A drawer that carries a robot's two batteries in and out through its front door. Datum: the front fixing faces, the middle, and the top of the runners it slides on.

- Batteries: two of 195 x 130 x 155, 10.2 kg each, bedded in foam.
- Door opening: 300 wide.
- From 139 inward, guides stand 139 apart.
- Two axle ends, 25 across, turn at 183.5 inward, 72 either side and 61 high. Nothing may touch them, even if a battery shifts.
- Front fixing: M6 threads at ±138, 72 high.
- At the back, a plug is held by two M4 screws 36 apart, centred 40 to the left and 31 high. Its seat is 336.5 inward.
- Load: a 0.5 g jolt, 100 N endways.
- Damp air. 200 a year.

The guides allow one battery lengthwise, so the other lies crosswise in front of it, where there is width. The floor follows them: 199 mm wide at the front and 134 mm at the back.

The rear sides are the important part. They stand between a 10 kg battery and the turning axle ends, with 3 mm to spare outside. They rise to 88 mm above the runners, past the axles' top at 73.5. The front sides only locate the battery, and 24 mm is enough.

The front wall widens above the runners into two ears, 296 mm across, with 7 mm holes for the M6 screws. These two screws hold the drawer against the jolt. The back wall takes two clinch nuts for the plug. It stands 7.5 mm behind the battery, which leaves room for a foam pad.

All of it is one blank of 2 mm 5052, laser-cut and bent, with open corners.

CAD program (FreeCAD, mm):

```python
"""Battery tray. A drawer for both batteries. Its high sides stand between the rear one and the axles' ends; the ears of its front are screwed to the front fixing faces.
Drawn in its place in the robot, whose front is toward -x and whose left is toward -y: the fixing faces lie at x = -406, the middle at y = 0 and the top of the runners at z = 104."""

import FreeCAD as App
import Part
from FreeCAD import Vector

THIN = 2
HULL_T = 3
SEAM = 0.4
CLEAR = {3: 3.4, 4: 4.5, 6: 6.6, 8: 9, 10: 11}
CLINCH = {4: (5.4, 7.9, 2), 6: (8.7, 11, 4), 8: (10.5, 12.7, 5.5), 10: (14, 17.4, 6.7)}  # shank, body, height
FLOOR_Z = 95
DOOR_Y = 150
TAB_W = 36
TAB_SCREW_Y = 138
NOSE_X, NOSE_Z = 406, 176  # the front fixing: its faces lie at x = -NOSE_X, its M6 threads at z = NOSE_Z
BATTERY = (195, 130, 155)  # the case of a 12 V 35 Ah block of size U1
BEARER = (20, 6)
PAN_Z, PAN_PLAY, PAN_LIP, PAN_H, PAN_BACK = FLOOR_Z + HULL_T + BEARER[1], 2, 24, 86, 7.5
JOINT_X = PAN_PLAY + BATTERY[1] - NOSE_X  # where the two batteries meet
PAN_END_X, PAN_WIDE, PAN_NARROW = JOINT_X + BATTERY[0] + PAN_BACK, BATTERY[0] / 2 + PAN_PLAY, BATTERY[1] / 2 + PAN_PLAY
DOCK_Y = -40
DOCK_Z = 135
DOCK_HOLES = 36
BOTH = (-1, 1)

DOCK_SCREWS = [(DOCK_Y + s * DOCK_HOLES / 2, DOCK_Z) for s in BOTH]

z, front, back = PAN_Z + THIN, -NOSE_X, PAN_END_X
top, ear_y, ear_z, wide, narrow = z + PAN_H, DOOR_Y - 2, NOSE_Z - TAB_W / 2, PAN_WIDE - SEAM, PAN_NARROW - SEAM
r = THIN  # inner radius of the bends
foot = z + r  # where the flanges rise from their bends
side_x = JOINT_X + 4 * THIN  # where the high sides start
front_x, back_x, wide_y, narrow_y = front + r, back - r, PAN_WIDE - r, PAN_NARROW - r  # where the flat floor ends


def bend(start, end):
    """A quarter turn upward from an edge of the floor, which runs anticlockwise from start to end."""
    a, b, down = Vector(*start, z), Vector(*end, z), Vector(0, 0, -THIN)
    section = Part.Face(Part.makePolygon([a, b, b + down, a + down, a]))
    return section.revolve(a + Vector(0, 0, r), a - b, 90)


# half of the floor, with the bend relief at the start of the high side
relief_y = narrow_y - THIN
outline = [(side_x - THIN, relief_y), (side_x - THIN, PAN_NARROW), (JOINT_X, PAN_NARROW), (JOINT_X, wide_y), (front_x, wide_y),
           (front_x, 0), (back_x, 0), (back_x, narrow_y), (side_x, narrow_y), (side_x, relief_y)]
points = [Vector(x, y, PAN_Z) for x, y in outline]
relief = Part.Arc(points[-1], Vector(side_x - THIN / 2, relief_y - THIN / 2, PAN_Z), points[0])
floor = Part.Face(Part.Wire([Part.makePolygon(points), relief.toShape()])).extrude(Vector(0, 0, THIN))

# the lip and the high side
half = [
    floor,
    bend((JOINT_X, wide_y), (front_x, wide_y)),
    Part.makeBox(JOINT_X - front - SEAM, THIN, z + PAN_LIP - foot, Vector(front + SEAM, PAN_WIDE, foot)),
    bend((back_x, narrow_y), (side_x, narrow_y)),
    Part.makeBox(back - SEAM - side_x, THIN, top - foot, Vector(side_x, PAN_NARROW, foot)),
]
other_half = [s.mirror(Vector(0, 0, 0), Vector(0, 1, 0)) for s in half]

# the front with its ears
ear = [(wide, foot), (wide, ear_z), (ear_y, ear_z), (ear_y, top)]
corners = [Vector(front, y, h) for y, h in ear] + [Vector(front, -y, h) for y, h in ear[::-1]]
front_panel = Part.Face(Part.makePolygon(corners + corners[:1])).extrude(Vector(-THIN, 0, 0))
front_bend = bend((front_x, wide_y), (front_x, -wide_y))

back_panel = Part.makeBox(THIN, 2 * narrow, top - foot, Vector(back, -narrow, foot))
back_bend = bend((back_x, -narrow_y), (back_x, narrow_y))

drawer = half[0].multiFuse(half[1:] + other_half + [front_panel, front_bend, back_panel, back_bend]).removeSplitter()

holes = [Part.makeCylinder(CLEAR[6] / 2 + SEAM / 2, THIN + 2, Vector(front - THIN - 1, s * TAB_SCREW_Y, NOSE_Z), Vector(1, 0, 0)) for s in BOTH]
holes += [Part.makeCylinder(CLINCH[4][0] / 2, THIN + 2, Vector(back - 1, y, h), Vector(1, 0, 0)) for y, h in DOCK_SCREWS]

result = drawer.cut(holes)
Part.show(result)
```
